Sixteen turns are needed round each tooth of a low-voltage motor, 180,000 coils a year. They carry 7.5 A rms all day and 16 A in bursts, and resistance should be as low as the room allows.

Coordinates: x outward from the motor's axis along the tooth, z along the axis from the core's middle.
- The lined tooth is 5.9 wide and straight from z -19.5 to 19.5, with half-round crowns of 2.95 radius at both ends.
- Collars and lips leave x 23.6 to 37.8 for the wire.
- The next coil, the same as this one but turned 20° about the axis, begins at a plane through the axis, 10° from the tooth's middle.
- Both wire ends must come out at the same end of the core, at z 21.4, to be linked there.

The winding may reach 115 °C and is varnished afterwards.

Low resistance means the thickest wire that still gives sixteen turns. Enamelled copper of 1.2 mm does, at 7.5 / 1.13 = 6.6 A/mm². It is formed round the tooth, at a pitch of 1.28 mm over the enamel.

The first layer has eleven turns, from x 24.35 to 37.15. With the wire's own width it fills 14.0 of the 14.2 mm between collar and lip. The other five turns lie on top, starting at the outer end, where the slot is widest. Five is the limit: a sixth, at x 30.75, would cross the plane to the next coil.

End turns are half circles that follow the crowns, so no bend is tighter than the tooth needs. Where the layers change, two end turns are lifted by 0.9 and 1.5 mm to climb over those below. Sixteen whole turns bring both tails out at the same end.

The part in CadQuery (millimetres):

```python
"""Coil. One tooth's winding, with the tooth along X; both tails stand at the same end."""

import cadquery as cq

SHEET, SHEETS = 0.5, 76  # with its bonding varnish
STACK_Z = SHEET * SHEETS / 2
TOOTH_W = 5.4
LINER_T = 0.25
LINER_PROUD = 0.5
WIRE_D, WIRE_PITCH = 1.2, 1.28  # the copper, and its pitch over the enamel; 0.16 ohm a phase
FIRST_TURN_R, INNER_TURNS, OUTER_TURNS = 24.35, 11, 5
END_TURN_Z, CROSSOVER_LIFTS, TAIL_Z = STACK_Z + LINER_PROUD, (0.9, 1.5), 21.4
CROWN_R = TOOTH_W / 2 + LINER_T


def coil_conductors():
    """Where the wire passes through the two slots, in the order of winding: (along the tooth, across it)."""
    inner = CROWN_R + WIRE_D / 2
    outer = inner + WIRE_PITCH
    turns = [FIRST_TURN_R + k * WIRE_PITCH for k in range(INNER_TURNS)]
    first_layer = [(r, side * inner) for r in turns for side in (1, -1)]
    second_layer = [(r, side * outer) for r in turns[::-1][:OUTER_TURNS] for side in (1, -1)]
    return first_layer + second_layer


def coil_end_turns():
    """Each half circle between two conductors: (from, to, z of its centre). Where the layers change, two of them climb over the ones before."""
    spots, lifts = coil_conductors(), dict(zip((2 * INNER_TURNS - 1, 2 * INNER_TURNS + 1), CROSSOVER_LIFTS))
    return [(cq.Vector(*a), cq.Vector(*b), END_TURN_Z + lifts.get(k, 0) if k % 2 else -END_TURN_Z) for k, (a, b) in enumerate(zip(spots, spots[1:]))]


start = cq.Vector(*coil_conductors()[0], TAIL_Z)
wire = []
here = start
for a, b, z in coil_end_turns():
    level, crown = cq.Vector(0, 0, z), cq.Vector(0, 0, (b - a).Length / 2 * (1 if z > 0 else -1))
    wire.append(cq.Edge.makeLine(here, a + level))
    wire.append(cq.Edge.makeThreePointArc(a + level, (a + b) * 0.5 + level + crown, b + level))
    here = b + level
wire.append(cq.Edge.makeLine(here, cq.Vector(here.x, here.y, TAIL_Z)))

coil = (
    cq.Workplane("XY", origin=start.toTuple())
    .circle(WIRE_D / 2)
    .sweep(cq.Wire.assembleEdges(wire), transition="transformed")
)

result = coil
```
